24 cables run fore and aft under a robot's deck and must stay apart, each in its own lane. Design the holder. Three hang in each machine: 36 a year.

It fixes to the side of a 30 mm square cross tube, which has 4 mm pilot holes for 4.8 mm tapping screws at mid-height, 140 mm to each side of centre. From that mid-height, the deck is 15 mm up, the cables' centres are 26 mm down, and the battery lids are 60 mm down. The battery terminals' insulating boots reach up to 31.5 mm down, but stand at least 70 mm from the tube face that the holder fixes to. Side rails stand 410 mm apart. At the rear tube, sheet guards stand 403 mm apart and reach up to 19 mm down.

Lanes, as position from centre / cable diameter in mm:
−194/3, −183/4, −172/5, −160/3, −150/4, −140/5, −100/8, −76/5, −62/4, −48/5, −36/4, 24/4, 36/4, 48/5, 62/5, 76/5, 88/5, 100/8, 112/7, 124/8, 136/8, 146/5, 156/4, 166/3.

Cables go in from below after the holder is up, and must come out for repair.

The cables have to be pressed in from below and then stay, so each lane is a keyhole. The round part is 0.8 mm larger than its cable, and the slot below is 1 mm narrower. The jacket gives as it passes and then hangs free, and a pull brings it out again.

A flat plate holds all 24 keyholes. It is laser-cut from 6 mm acetal, which is smooth against the jackets and does not conduct near battery terminals. At 400 × 45 mm it leaves 5 mm at each side rail, 5 mm under the deck and 25 mm above the battery lids. Between the guards at the rear tube it leaves 1.5 mm at each end. Its lower edge is 3.5 mm below the tops of the terminals' boots, but clears them sideways by 64 mm.

The thinnest finger, between the lanes at 136 and 146 mm, is still 2.7 mm wide. Two 5.5 mm holes take the tapping screws.

The model, in CadQuery:

```python
"""Cable comb. Hangs on the cross tube; each cable snaps into its own keyhole from below.

z = 0 is the floor; the tube's mid-height is at z = 535.
"""

import cadquery as cq

POST = 30
RAIL_Y = 220
DECK_Z = 553
DECK_T = 3
DECK_RAIL_Z = DECK_Z - DECK_T - POST / 2
LIFT_LEAD_Y = 88
LANE_Z = 509
COMB_T = 6
COMB_SCREW_Y = 140
INNER_ROW, MIDDLE_ROW, OUTER_ROW = -172, -183, -194
LANES = {"tank switch": (OUTER_ROW, 3), "suction": (MIDDLE_ROW, 4), "rear sonars": (INNER_ROW, 5), "near strip": (-160, 3), "near floor": (-150, 4), "near limits": (-140, 5),
         "near amplifier": (-100, 8), "near brake": (-76, 5), "front edge": (-62, 4), "console": (-48, 5), "key": (-36, 4), "rear edge": (24, 4), "interlock": (36, 4), "contactor": (48, 5),
         "supply": (62, 5), "far brake": (76, 5), "lift": (LIFT_LEAD_Y, 5), "far amplifier": (100, 8), "rack": (112, 7), "near fan": (124, 8), "far fan": (136, 8),
         "far limits": (146, 5), "far floor": (156, 4), "far strip": (166, 3)}  # y, diameter
SIDES = (-1, 1)


def holes(d, centres):
    return cq.Workplane("YZ").pushPoints(centres).circle(d / 2).extrude(COMB_T, both=True)


low, high = LANE_Z - 9, DECK_RAIL_Z + 10
comb = (
    cq.Workplane("YZ")
    .center(0, (low + high) / 2)
    .rect(2 * RAIL_Y - POST - 10, high - low)
    .extrude(COMB_T / 2, both=True)
    .edges("|X")
    .fillet(3)
    .cut(holes(5.5, [(s * COMB_SCREW_Y, DECK_RAIL_Z) for s in SIDES]))
)
for y, d in LANES.values():
    slot = cq.Workplane("YZ").center(y, LANE_Z - 5).rect(d - 1, 10).extrude(COMB_T, both=True)
    comb = comb.cut(holes(d + 0.8, [(y, LANE_Z)])).cut(slot)

result = comb
```
